- Seats an M3 button-head screw at the narrow ends of a quadcopter's decks.
- The head is 5.7 mm across and 1.65 mm high.
- It lies on a 2 mm laminate lug of 3.5 or 3.8 mm radius, centred on the screw. Two of the eight lie on soft plastic with a 3.4 mm hole.
- Beside two of them a soft mount leaves a recess 7.6 mm wide.
- Screws are 8 mm long on the bare decks, and 5 mm must still reach the thread beyond the deck.
- Tightened to 0.6 N m, which pulls with roughly 1,000 N; less on the soft plastic.
- Outdoors, damp, knocked in crashes.
- 2,400 a year.

A bare head presses on about 17 mm² of laminate, which at 1,000 N is near 57 MPa. A washer 7.5 mm across offers up to 36 mm² and about halves that. It also enters the 7.6 mm recess. Past the lugs' chamfered edges its rim overhangs slightly, so the gain there is less.

The floor is 1 mm thick: 8 mm of screw, less 1 for the floor and 2 for the deck, leaves the 5 mm wanted. Round it stands a cup with a 5.9 mm bore, 0.1 mm clear of the head all round. It is 1.5 mm deep, so the head stands only 0.15 mm out and its side is shielded from knocks. The outer rim is chamfered by 0.4 mm.

All of it is round and opens to one end, so it is turned and parted off the bar in a single set-up. Aluminium 6061-T6, anodised, stands the damp.

The model, in FreeCAD:

```python
"""Cup washer."""

import FreeCAD as App
import Part
from FreeCAD import Vector

M3_CLEAR = 3.2
HEAD_D = 5.7
CUP_D, CUP_H, CUP_FLOOR, CUP_BORE, CUP_CHAMFER = 7.5, 2.5, 1, HEAD_D + 0.2, 0.4


def rim(part, end):
    """The outer edges of a plate's lower (0) or upper (-1) face."""
    return sorted(part.Faces, key=lambda f: f.CenterOfMass.z)[end].OuterWire.Edges


washer = Part.makeCylinder(CUP_D / 2, CUP_H)
washer = washer.makeChamfer(CUP_CHAMFER, rim(washer, -1))
washer = washer.cut(Part.makeCylinder(M3_CLEAR / 2, CUP_H))
washer = washer.cut(Part.makeCylinder(CUP_BORE / 2, CUP_H - CUP_FLOOR, Vector(0, 0, CUP_FLOOR)))

result = washer
Part.show(result)
```
